- Adjustable pivot for a chain tension roller on a cable stripper. Turning it tightens the chain, and one bolt then locks it.
- Sits on the flat end of a fixed 28 diameter post, under a central M10 x 55 bolt that needs about 16 of thread in the post.
- The roller turns directly on it: bore 22, length 33, about 240 rpm, greased monthly.
- The roller's axis must shift by at least 6 in all to take up chain wear. Beyond 4.9 from the post's axis the roller would touch a sprocket.
- The roller must not slide off the outer end.
- Chain force on the roller: 3.2 kN, up to 4.1 kN with a worn chain, only in reverse.
- Quantity: 500 a year.

Since the roller runs on this piece without a bearing, I choose ductile iron, whose graphite helps when grease is short. Pressure is modest: 4.1 kN on 22 x 33 mm is 5.6 N/mm².

The bolt hole lies 3.5 mm off centre. Half a turn shifts the roller by 7 mm, and it stays 1.4 mm clear of the sprocket.

The journal is 21.92 in diameter for 0.08 play, and 34 long, so the roller keeps 1 mm of end play when the bolt is tight. A 28 mm head, 5 thick, holds the roller on and has two flats 24 apart for a spanner.

Beside the 10.5 mm hole the thin wall is 2.2 mm. It is clamped endwise and backed by the bolt. The chain tries to turn the eccentric with 4.1 kN x 3.5 mm = 14 N m, which the clamped end face must hold by friction.

The part in CadQuery (millimetres):

```python
"""Eccentric. It is turned by its flats until the chain is taut, and its bolt then clamps it on the post."""

import cadquery as cq

SMALL_CHAMFER = 0.5
THROW = 3.5
TENSIONER_HOLE = 10.5
ECCENTRIC_D, ECCENTRIC_L, ECCENTRIC_HEAD_D, ECCENTRIC_HEAD_T, ECCENTRIC_FLATS = 22, 34, 28, 5, 24
ECCENTRIC_PLAY = 0.08

shaft = (
    cq.Workplane("XY")
    .circle((ECCENTRIC_D - ECCENTRIC_PLAY) / 2)
    .extrude(ECCENTRIC_L)
    .faces("<Z")
    .edges()
    .chamfer(SMALL_CHAMFER)
)

head = (
    cq.Workplane("XY", origin=(0, 0, ECCENTRIC_L))
    .circle(ECCENTRIC_HEAD_D / 2)
    .extrude(ECCENTRIC_HEAD_T)
    .edges("%CIRCLE")
    .chamfer(SMALL_CHAMFER)
)

flats = (
    cq.Workplane("XY", origin=(0, 0, ECCENTRIC_L))
    .rarray(1, ECCENTRIC_FLATS + ECCENTRIC_D, 1, 2)
    .rect(ECCENTRIC_D, ECCENTRIC_D)
    .extrude(ECCENTRIC_HEAD_T)
)

eccentric = (
    shaft.union(head.cut(flats))
    .faces(">Z")
    .workplane(origin=(-THROW, 0, 0))
    .hole(TENSIONER_HOLE)
)

result = eccentric
```
